Where a white PC-ABS side panel of a delivery robot meets the end shells there is an upright 0.6 mm seam, which this part must close from behind against sight and spray; 800 are needed a year. The panel is 410.5 mm high, its inner face is flush with the shell's, and it comes out by sliding 8 mm forward, once the front shell is off. Measured from the panel's lower edge, the space behind the seam is free from 8.9 mm, where the floor plate ends, to 401.5 mm, where a sealing tape starts, and a frame tab passes 2.5 mm behind the wall.

The strip only has to cover a slit, so it is a plain piece of white ABS sheet, cut flat and bonded behind the panel's edge. White keeps the seam from showing as a dark line, and ABS bonds well to PC-ABS.

It is 1 mm thick, which leaves 1.5 mm to the frame tab. Of its 18 mm width, 14 mm lies on the panel for the bond and 4 mm stands out past the edge. That covers the 0.6 mm gap and laps 3.4 mm behind the shell. The lap is shorter than the panel's 8 mm slide, so the strip at the rear comes clear before the panel lifts out.

The free height between floor plate and tape is 392.6 mm, and a strip of 372 mm would leave 20.6 mm of the seam open to sight and spray. So it is 390 mm long, and is bonded with its lower end 10.2 mm above the panel's lower edge; that leaves only 1.3 mm open at each end, which is needed to place it by hand. The corners are rounded to 2 mm.

CAD program (build123d, mm):

```python
"""Seam strip. Bonded behind each end of a side panel, it closes the seam. x = 0, y = 0 is the strip's middle, not the panel's lower edge; y is up"""

from build123d import *

def rounded(size, radius, at=(0, 0), plane=Plane.XY, grow=0):
    """A rectangle with round corners; with a radius of half its width, a slot or a circle."""
    w, h, r = size[0] + 2 * grow, size[1] + 2 * grow, radius + grow
    with BuildSketch(plane) as shape:
        with Locations(at):
            if w == h == 2 * r:
                Circle(r)
            elif min(w, h) == 2 * r:
                SlotOverall(max(w, h), 2 * r, rotation=90 * (h > w))
            else:
                RectangleRounded(w, h, r)
    return shape.sketch


SEAM_STRIP = (18, 390, 1)  # its lower end is bonded 10.2 mm above the panel's lower edge
size = SEAM_STRIP[:2]
radius = 2
thickness = SEAM_STRIP[2]

with BuildPart() as sheet:
    extrude(rounded(size, radius), amount=thickness)

result = sheet.part
```
